- Turns cooking oil (40 to 80 mPa·s, about 1.1 MPa) into a level, flat spray at the front of a kitchen oil bottle.
- Datum: floor of the barrel that holds it, z outward.
- Barrel: a central stub 3 mm across and 2.4 high, with a 1.5 mm oil hole and an O-ring of 1.2 mm cord round it. Two opposite ledges, 100° each and centred level with the axis, left and right, stand from z = 1.65 to 4 at radius 4.05. Behind them is a room 10.7 across, with small click ribs.
- The bottle's cover has an 11 mm port; its sloping outer face reaches z = 7.8 at most.
- With the outlet blocked, oil reaches 5 MPa.
- Users take it out to clean it, by hand and without tools.
- 200,000 a year, washed at 70 °C.

Thick oil won't break up in a swirl chamber, so I shape the outlet as a fan jet. A 0.6 mm bore ends in a dome, and a 40° V-notch cuts 0.2 mm into it. That leaves a slit about 0.55 x 0.15 mm, lying level. In the mould the notch's blade shuts on the domed pin, so the slit needs no later cut.

Acetal moulds finely and is hard enough for the lugs. These are two, 72° wide and 1.6 high. They pass between the ledges and lock behind them after a quarter turn. At 5 MPa the O-ring's 4.85 mm gland pushes outward with 92 N, about 6 MPa of shear in the lugs. The gland squeezes the cord by 23%.

The head, 10.6 mm across, fills the port with 0.2 to spare all round. From z = 7.8, where the cover's face ends, two flats leave a bar 6.5 mm wide for finger and thumb.

CAD program (CadQuery, mm):

```python
"""Nozzle. Two bayonet lugs hold it, and its head fills the shell's port and stands proud; a V-notch across its domed bore spreads the thick oil into a level fan."""

import cadquery as cq
from math import cos, radians, sin, tan

FINE_DRAFT = 0.6
LEAD = 0.3
HOLDER_BORE = 10.6
HOLDER_L = 4
PORT_D = 11
INSERT_D = 8
INSERT_L = 10.8
FLATS = 6.5
FLATS_Z = 7.8
BAYONET_H = 1.6
BAYONET_ARC = 72
STUB_D, STUB_H, GLAND_D, GLAND_H = 3, 2.4, 4.85, 1.7
JET_D, JET_Z, NOTCH_DEPTH, NOTCH_ANGLE = 0.6, 9.2, 0.2, 40


def slope(angle):
    return tan(radians(angle))


def turned(*outline):
    """An outline of (radius, z), revolved about z."""
    return cq.Workplane("XZ").polyline(outline).close().revolve(360, (0, 0, 0), (0, 1, 0))


def sectors(r0, r1, z0, z1, half):
    """Two opposite parts of a ring, each reaching half degrees to both sides of the x axis, drafted toward z1."""
    c, s = cos(radians(half)), sin(radians(half))
    sector = (
        cq.Workplane("XY", origin=(0, 0, z0))
        .moveTo(r0 * c, -r0 * s)
        .lineTo(r1 * c, -r1 * s)
        .threePointArc((r1, 0), (r1 * c, r1 * s))
        .lineTo(r0 * c, r0 * s)
        .threePointArc((r0, 0), (r0 * c, -r0 * s))
        .close()
        .extrude(z1 - z0, taper=FINE_DRAFT)
    )
    return sector.union(sector.rotate((0, 0, 0), (0, 0, 1), 180))


r, head, root = INSERT_D / 2 - 0.05, PORT_D / 2 - 0.2, JET_Z + JET_D / 2 - NOTCH_DEPTH
mouth = (INSERT_L - root) * slope(NOTCH_ANGLE / 2)

body = turned((0, 0), (r - LEAD, 0), (r, LEAD), (r, HOLDER_L + 0.2), (head, HOLDER_L + 0.2), (head - 0.07, INSERT_L - 0.6), (head - 0.6, INSERT_L), (0, INSERT_L))
lugs = sectors(r - 0.5, HOLDER_BORE / 2 - 0.15, 0, BAYONET_H, BAYONET_ARC / 2)
bore = turned((0, 0), (GLAND_D / 2 + 0.2, 0), (GLAND_D / 2, 0.3), (GLAND_D / 2, GLAND_H), (STUB_D / 2 + 0.1, GLAND_H), (STUB_D / 2 + 0.1, STUB_H + 0.3),
              (1.1, STUB_H + 0.6), (1, JET_Z - 1.4), (JET_D / 2, JET_Z - 0.5), (JET_D / 2, JET_Z), (0, JET_Z))
dome = cq.Workplane("XY", origin=(0, 0, JET_Z)).sphere(JET_D / 2)

# the notch, and two flats for the fingers
notch = cq.Workplane("YZ").polyline([(0, root), (mouth, INSERT_L), (-mouth, INSERT_L)]).close().extrude(INSERT_D, both=True)
flat = (
    cq.Workplane("YZ")
    .polyline([(FLATS / 2, FLATS_Z), (PORT_D, FLATS_Z), (PORT_D, INSERT_L), (FLATS / 2 - 0.1, INSERT_L)])
    .close()
    .extrude(INSERT_D, both=True)
)

result = body.union(lugs).cut(bore).cut(dome).cut(notch).cut(flat).cut(flat.mirror("XZ"))
```
